An operator guides a lifting arm by a loop handle with a small box of air push buttons at each hand. Both housings are alike. The datum is the middle of the housing, with x along its length and the lid on top.

- Lid: 112 × 70 mm, 2 mm thick, held by M4 screws at x = ±51, y = ±28 mm.
- Three buttons hang from the lid and reach 20 mm below its top face. Their ring nuts, 28 mm across, reach from x = -38 to 45 and to y = ±29 mm, and must pass with the lid.
- Under the buttons, 4 mm air tubes need at least 25 mm of height to bend.
- End plates, 79 × 49 mm, are joined to both ends; one holds the hose gland.
- A 16 mm round stub, joined to the middle of one long side, carries the box.
- It gets knocked against benches.
- Needed: 160 a year.

Stock tube already has four sides of a box. A piece of 80 × 50 mm S235 tube is sawn to 116 mm, which matches the end plates and leaves only the top to open.

The window is milled to 92 × 60 mm, so that lid, buttons and nuts lift out together with at least 1 mm to spare. A rim 12 mm wide stays at each end for the lid's screws, and 10 mm stays along the sides.

The wall is 4 mm. It gives the M4 screws almost six turns of thread without nuts, takes the weld of the stub, and stands knocks.

Inside, the tube is 42 mm high. The buttons reach 18 mm below the lid's underside, and about 28 mm remain for the air tubes.

The part in FreeCAD (millimetres):

```python
"""Button box."""

import FreeCAD as App
import Part
from FreeCAD import Vector

POD_W = 80
POD_H = 50
POD_L = 116
POD_WALL = 4
POD_R = 6
POD_WINDOW = (92, 60)
POD_SCREWS = (102, 56)


def rounded_block(w, h, r, length):
    block = Part.makeBox(w, h, length, Vector(-w / 2, -h / 2, 0))
    corners = [e for e in block.Edges if e.BoundBox.ZLength > length / 2]
    return block.makeFillet(r, corners)


def tube(w, h, wall, r, length):
    outer = rounded_block(w, h, r, length)
    inner = rounded_block(w - 2 * wall, h - 2 * wall, max(r - wall, 0.5), length)
    return outer.cut(inner)


POD_HOLES = [(x * POD_SCREWS[0] / 2, y * POD_SCREWS[1] / 2) for x in (-1, 1) for y in (-1, 1)]

# Width along Y, height along Z, length along X
p = tube(POD_W, POD_H, POD_WALL, POD_R, POD_L)
along_x = App.Placement(Vector(-POD_L / 2, 0, 0), App.Rotation(Vector(1, 1, 1), 120))
p = p.transformed(along_x.toMatrix())

# The cutters run 1 mm past the wall into the cavity
depth = POD_WALL + 1
window = rounded_block(*POD_WINDOW, 6, depth).translated(Vector(0, 0, POD_H / 2 - depth))
holes = [
    Part.makeCylinder(2, depth, Vector(x, y, POD_H / 2 - depth))
    for x, y in POD_HOLES
]
p = p.cut([window] + holes)

result = p.removeSplitter()
Part.show(result)
```
